Design the piece that closes a tapered bracket from below and at its free end. The bracket is a folded channel, open downward, 150 mm wide outside, with 3 mm walls and an inside bend radius of 3 mm. It is welded to a beam and reaches 565 mm out from it.

Heights are measured down from the bracket's top face. The side walls end 142 mm down at the beam and 37 mm down at the free end, in a straight line.

A slide on the bracket twists it with up to 350 N m, anywhere along its length. On the centreline, 490 mm from the beam, sits an M12 weld nut with a 14.8 mm pilot, for an eye bolt screwed in from outside. It carries up to 500 N when the machine is lifted. Everything is welded and painted, 60 a year.

An open channel resists twist poorly, so this piece must make a closed tube of the bracket. One laser-cut strip of 2.5 mm S235, folded once, gives both floor and end wall and saves a weld across the nose.

It is 144 mm wide, which fits between the side walls. The floor follows their edges, and its underside stops 0.5 mm short of the beam. Its end is cut square to the sloping sheet, so the upper edge comes 0.46 mm nearer and only just clears the beam. At the free end it folds up by about 80 degrees into a nose that ends under the bracket's top sheet, 3 mm down. The nose's upper corners are rounded to 3.5 mm to clear the bracket's bends.

The tube is smallest at the nose, about 147 x 34 mm. There 350 N m gives 350,000 / (2 x 147 x 34) = 35 N/mm, or 14 MPa in the sheet. The lifting nut's pilot sits in a 14.8 mm hole.

CAD program (build123d, mm):

```python
"""Wedge floor."""

from build123d import *

RIGHT = (1, 0, 0)
DOWN = (0, 0, -1)
RIB_T = 3
SKIN = 1.5
BEAM_D = 150
BEAM_H = 225
CHANNEL_T = 2.5
WEDGE_X, WEDGE_W, WEDGE_L, WEDGE_ROOT, WEDGE_NOSE, FLOOR_GAP = 1505, 150, 565, 142, 37, 0.5
LIFT_X = (24, 1576)
LIFT_Y = -490
LIFT_NUT = (19, 10, 14.8)


def wedge_z(y):
    """The wedge's underside, from its origin."""
    return -WEDGE_NOSE - (WEDGE_ROOT - WEDGE_NOSE) * (y + WEDGE_L) / (WEDGE_L - FLOOR_GAP)


def spot(frame, *point):
    """A point of a sub-assembly, in the product's coordinates."""
    return (frame * Pos(*point)).position


def heading_in(frame, way):
    return spot(frame, *way) - frame.position


WEDGE = Pos(WEDGE_X, SKIN, BEAM_H)
LIFT_NUTS = [place * Pos(0, 0, CHANNEL_T) for place in (*[Pos(x, BEAM_D / 2, 0) for x in LIFT_X],
                                                        WEDGE * Plane((0, LIFT_Y, wedge_z(LIFT_Y)), RIGHT, (0, wedge_z(0) - wedge_z(1), 1)).location)]


def at_x(x):
    """A sketch plane with y across and z up; it extrudes to the right."""
    return Plane.YZ.offset(x)


def rods(points, way, d, length, mode=Mode.ADD):
    with Locations(*[Plane(point, z_dir=way) for point in points]):
        Cylinder(d / 2, length, align=(Align.CENTER, Align.CENTER, Align.MIN), mode=mode)


def holes(points, way, d, depth):
    rods(points, way, d, depth, Mode.SUBTRACT)


def round_corners(sketch, points, r):
    fillet([sketch.vertices().sort_by_distance((*point, 0))[0] for point in points], r)


def bent(corners, t):
    """The section of a folded sheet: one face runs through the corners, the metal lies to its left, bends have r = t."""
    face = [Vector(*corner) for corner in corners]
    ways = [(b - a).normalized() for a, b in zip(face, face[1:])]
    lefts = [Vector(-way.Y, way.X) for way in ways]
    other = [point + (a + b) * (t / (1 + a.dot(b))) for point, a, b in zip(face, [lefts[0], *lefts], [*lefts, lefts[-1]])]
    with BuildSketch() as section:
        Polygon(*face, *other[::-1], align=None)
        for k in range(1, len(face) - 1):
            outside, inside = (face[k], other[k]) if ways[k - 1].cross(ways[k]).Z > 0 else (other[k], face[k])
            round_corners(section, [(outside.X, outside.Y)], 2 * t)
            round_corners(section, [(inside.X, inside.Y)], t)
    return section.sketch


half, nut = WEDGE_W / 2 - RIB_T, WEDGE.inverse() * LIFT_NUTS[2]
with BuildPart() as p:
    extrude(at_x(-half) * bent([(-WEDGE_L, -RIB_T), (-WEDGE_L, -WEDGE_NOSE), (-FLOOR_GAP, -WEDGE_ROOT)], CHANNEL_T), 2 * half)
    fillet(p.edges().filter_by(Axis.Y).group_by(Axis.Z)[-1], RIB_T + 0.5)
    holes([nut.position], heading_in(nut, DOWN), LIFT_NUT[2], CHANNEL_T)

result = p.part
```
